Nine mist nozzles stand in the PVC lid of a robot's disinfectant head. Each needs a seat for its atomiser that also lets carrier air out round it.

The lid's outer face, at the middle of the nozzle's hole, is the datum. The lid is a cone there: it slopes at 23°, and the hole stands square to the slope, 143 from the lid's axis. The holder goes into a 40 mm hole in the 3 mm lid. At height 4 it must seat the atomiser's round seal, 24 in diameter and 4 thick. The seal's lead ends in a pin plug 15.6 from the centre, which enters a round socket 4 in diameter and 10 long.

A wick tube hangs from the same seat: 13.6 in diameter, with a flange 15.4 × 1 that ends flush under the seal. A cap presses the seal down by 0.7. It has a bore of 46.2 and three lugs, each 24° wide and 120° apart, that reach in to radius 22.4, their upper edges at height 2.2; nothing keys it against turning; staff prise it off to change the atomiser.

The air carries peroxide mist. 2,700 a year.

At 2,700 a year with this many small fits, injection moulding pays. PVC stands up to peroxide and cements to the PVC lid.

A spigot 39.8 mm in diameter enters the lid's hole with 0.1 mm for cement, and a collar stops it on the outer face. The collar is flat and the lid a cone, so it bears only uphill and downhill, and up to 0.7 mm stays open at its sides. The cement round the spigot does the sealing, and the holder must be held square until it sets. The collar swells to 46 mm at height 2.8. Its sloping underside gives the cap's lugs 0.6 mm to hook under, enough to hold and still be prised off. The mould parts at that widest line, so nothing is undercut.

Inside, a 2 mm web carries the seat at height 4. A low rim of 24.2 mm bore centres the seal, a recess 1 mm deep takes the wick tube's flange, and a sleeve guides the tube. Six 3 mm holes pass the air, and a 4.1 mm hole takes the socket, with a notch in the rim for the lead.

The gate sits on a flat 0.6 mm deep in the collar, between the lugs, so its stub can't touch the cap. That holds when the cap is pressed on with one lug over the lead's plug, and staff must fit it so: a lug that came to lie on the flat would hook only by its ends, by 0.5 mm.

CAD program (OpenSCAD, mm):

```openscad
// Atomiser holder. z = 0 lies on the lid; the cap snaps under its collar.

$fn = 96;

LEAD_IN = 0.5;
BOND = 0.1;
NOZZLE_HOLE = 40;
ATOMISER = [24, 4];
ATOMISER_Z = 4;
ATOMISER_LEAD = 15.6;
ATOMISER_SOCKET = [4, 10];
NOZZLE_T = 2;
ATOMISER_TAIL = 2;
WICK_TUBE = [13.6, 10.8];
WICK_FLANGE = [15.4, 1];
SNAP_R = 23;
SNAP_Z = 2.8;
GATE_FLAT = 0.6;

function polar(radius, bearing) = [radius * sin(bearing), -radius * cos(bearing)];

// A hole down z that ends in the drill's point.
module drill(d, depth) {
    rotate_extrude()
        polygon([[0, 2], [d / 2, 2], [d / 2, -depth], [0, -depth - d / 2 / tan(59)]]);
}

// Turns a half section of [radius, z] about z.
module lathe(points) {
    rotate_extrude()
        polygon(points);
}

air_holes = [for (a = [30 : 60 : 330]) polar(15.5, a)];

t = NOZZLE_T;
outer = NOZZLE_HOLE / 2 - BOND;
seat = ATOMISER[0] / 2 + BOND;
top = SNAP_Z + 2.2;
tube = WICK_TUBE[0] / 2 + BOND;
recess = WICK_FLANGE[0] / 2 + BOND;
ledge = ATOMISER_Z - WICK_FLANGE[1];

module holder() {
    difference() {
        lathe([
            [recess, ATOMISER_Z], [recess, ledge], [tube, ledge],
            [tube + 0.1, -5], [tube + 1.4, -5], [tube + 1.6, ATOMISER_Z - t],
            [outer - t, ATOMISER_Z - t], [outer - t + 0.2, -5],
            [outer - LEAD_IN, -5], [outer - 0.05, -4], [outer, 0],
            [SNAP_R - 1, 0], [SNAP_R - 1, SNAP_Z - 1], [SNAP_R, SNAP_Z],
            [SNAP_R, top - 0.6], [SNAP_R - 0.4, top], [SNAP_R - 1.6, top],
            [outer + 0.6, t], [outer - 0.6, t], [outer - 1.2, ATOMISER_Z],
            [seat + 1.2, ATOMISER_Z], [seat + 1.1, ATOMISER_Z + 2.5],
            [seat, ATOMISER_Z + 2.5], [seat, ATOMISER_Z]
        ]);

        for (p = air_holes)
            translate([p[0], p[1], ATOMISER_Z])
                drill(3, t + 1);

        translate([0, -ATOMISER_LEAD, ATOMISER_Z + 1])
            drill(ATOMISER_SOCKET[0] + BOND, t + 2);

        // way for the atomiser's lead
        translate([-(ATOMISER_TAIL + 1) / 2, -seat - LEAD_IN - 1.5, ATOMISER_Z])
            cube([ATOMISER_TAIL + 1, 3, 3]);

        // gate flat, between the cap's lugs
        translate([SNAP_R - GATE_FLAT, -SNAP_R, 0])
            cube([GATE_FLAT + 1, 2 * SNAP_R, top + 1]);
    }
}

holder();
```
